A wide-neck waste bottle is closed by a loose insert on a flat seal; this ring pulls the insert down. Heights count from the glass lip.

The neck is 80 mm across its thread, which has 5 mm pitch and three starts and runs from 1 to 24 mm below the lip. A glass collar 82 mm across begins 33 mm below. The insert's flange is 76 mm across with its top at +5 mm. From it rises a boss 64 mm across, which carries hose fittings and must stay free.

People close it with wet gloves, at 3 N m, in about one turn. Under vacuum the air presses the insert down further. The ring is rinsed with bleach or ethanol and steamed at 121 °C, bottle and all. 2,000 a year.

Steam at 121 °C, bleach and a low price point to polypropylene, injection moulded over an unscrewing core.

The ring turns on the insert instead of carrying the fittings round with it. Its top is 4 mm thick and has an opening just under 65 mm across, which clears the 64 mm boss and still bears on the flange outside it.

The thread is 16 mm long. With three starts the ring drops 15 mm a turn, so it closes in about one turn. Below the thread the skirt widens to 82 mm and ends 32 mm under the lip, 1 mm above the glass collar. It guides the ring on straight.

Outside it measures 89 mm. Thirty-six flutes give wet gloves a hold for 3 N m. They run out 9 mm above the lower edge and leave at least 2.5 mm of wall behind the thread.

The part in CadQuery (millimetres):

```python
"""Screw ring."""

import cadquery as cq

NECK_D = 80
RING_THREAD = 16
FLANGE_TOP = 5
INSERT_R = 32
RING_TOP, RING_SKIRT, RING_R = 9, 32, 44.5

ring = (
    cq.Workplane("XZ")
    .polyline([
        (NECK_D / 2 + 1, -RING_SKIRT),
        (RING_R, -RING_SKIRT),
        (RING_R - 0.8, RING_TOP),
        (INSERT_R + 0.5, RING_TOP),
        (INSERT_R + 0.4, FLANGE_TOP),
        (NECK_D / 2 - 0.1, FLANGE_TOP),
        (NECK_D / 2, 0),
        (NECK_D / 2, -RING_THREAD),
    ])
    .close()
    .revolve(360, (0, 0), (0, 1))
    .faces(">Z")
    .edges(cq.selectors.RadiusNthSelector(-1))
    .fillet(2)
)

# flutes
flute = cq.Solid.makeCone(2.5, 3.2, RING_TOP - (9 - RING_SKIRT), pnt=cq.Vector(0, 0, 9 - RING_SKIRT))
flutes = (
    cq.Workplane("XY")
    .polarArray(RING_R + 1.1, 0, 360, 36)
    .eachpoint(lambda loc: flute.moved(loc), True)
)

result = ring.cut(flutes)
```
